One end of a clamp's 5 mm cross pin must be guided against 300 N of side load and must also carry a magnet past two position switches; 2,000 of these guides are needed a year. With the pin's axis and the fork wall's outer face as datums, the wall reaches 6.5 mm inward, the pin ends 0.1 mm below the outer face, and the slot is 10 mm wide, less 0.025 mm of hard coat, has corners of 2.5 mm radius, and ends 5.5 mm beyond the pin at both ends of its 17.5 mm travel. Outside the wall a covered track 10.6 mm wide and 3.8 mm deep runs from 11.6 mm behind the pin in its rearmost place to 5.3 mm ahead of it in its foremost, and the 8 x 5 x 2 mm magnet, with its 5 mm side along the travel, must be centred 6.5 mm behind the pin.

The magnet has to sit farther back than the slot allows at the end of travel, so the part has two levels. Inside the wall is a guide block, 9.94 mm across and 8 mm along the travel. Outside it an arm, 8 mm wide, reaches 10.3 mm behind the pin. The arm's underside is 0.5 mm off the wall, so only the block rubs.

An open groove across the arm takes the magnet, with 0.1 mm of room for glue, over a floor 1.1 mm thick. The whole part stands 3.7 mm out of the wall, inside the 3.8 mm track.

The pin hole is blind, 6.6 mm deep at full size. That leaves solid metal in the arm above it, and still clears the pin's end. Phosphor bronze slides on the hard coat and does not divert the magnet's field. Milling from solid makes both levels and the groove at this volume without a mould or die.

The model, in CadQuery:

```python
"""Magnet slider. A guide block with a narrower arm on its outer face, which reaches back into the covered track of the switch housing.

The pin's axis is x = y = 0, and the arm reaches back toward -y. z = 0 is the block's inner end, 6.4 mm inside the wall's outer face; z points outward.
"""

import cadquery as cq

DRIVE_D = 5
BODY_T = 32
FORK_GAP = 19
WALL = (BODY_T - FORK_GAP) / 2
GUIDE_W = 10
EDGE_BREAK = 0.3
SLIDER_W, SLIDER_FLATS, SLIDER_R, SLIDER_L = 8, GUIDE_W - 0.06, 1.5, WALL - 0.2
MAGNET_W, MAGNET_L, MAGNET_H, MAGNET_PLAY = 8, 5, 2, 0.1  # glued into a groove, with its poles along the stroke
MAGNET_BEHIND = 6.5  # the drive pin, so that both switches find their places within the housing
ARM_LIFT, ARM_FLOOR, ARM_END = 0.6, 1.1, 1.3  # the arm that carries the magnet, just outside the fork wall
ARM_Z = SLIDER_L + ARM_LIFT
ARM_BACK = MAGNET_BEHIND + MAGNET_L / 2 + ARM_END
MAGNET_SLIDER_L = ARM_Z + ARM_FLOOR + MAGNET_H + MAGNET_PLAY
BLIND_DEPTH, BLIND_CORE, BLIND_CORE_DEPTH = SLIDER_L + 0.3, DRIVE_D - 0.2, SLIDER_L + 0.9  # its pin hole


def slider_outline():
    """x across the slot, y along the stroke."""
    return cq.Sketch().rect(SLIDER_FLATS, SLIDER_W).vertices().fillet(SLIDER_R)


def arm_outline():
    return (
        cq.Sketch()
        .push([(0, (SLIDER_W / 2 - ARM_BACK) / 2)])
        .rect(MAGNET_W, ARM_BACK + SLIDER_W / 2)
        .reset()
        .vertices()
        .fillet(ARM_END / 2)
    )


outline, arm = slider_outline(), arm_outline()
block = cq.Workplane("XY").placeSketch(outline).extrude(SLIDER_L)
neck = (
    cq.Workplane("XY", origin=(0, 0, SLIDER_L))
    .placeSketch(outline)
    .extrude(ARM_LIFT)
    .intersect(cq.Workplane("XY").placeSketch(arm).extrude(MAGNET_SLIDER_L))
)
carrier = cq.Workplane("XY", origin=(0, 0, ARM_Z)).placeSketch(arm).extrude(MAGNET_SLIDER_L - ARM_Z)
groove = cq.Workplane("XY", origin=(0, -MAGNET_BEHIND, ARM_Z + ARM_FLOOR)).box(
    GUIDE_W, MAGNET_L + MAGNET_PLAY, 2 * MAGNET_H, centered=(True, True, False)
)

result = (
    block.union(neck)
    .union(carrier)
    .cut(groove)
    .cut(cq.Workplane("XY").circle(DRIVE_D / 2).extrude(BLIND_DEPTH))
    .cut(cq.Workplane("XY").circle(BLIND_CORE / 2).extrude(BLIND_CORE_DEPTH))
    .faces("<Z")
    .edges()
    .chamfer(EDGE_BREAK)
)
```
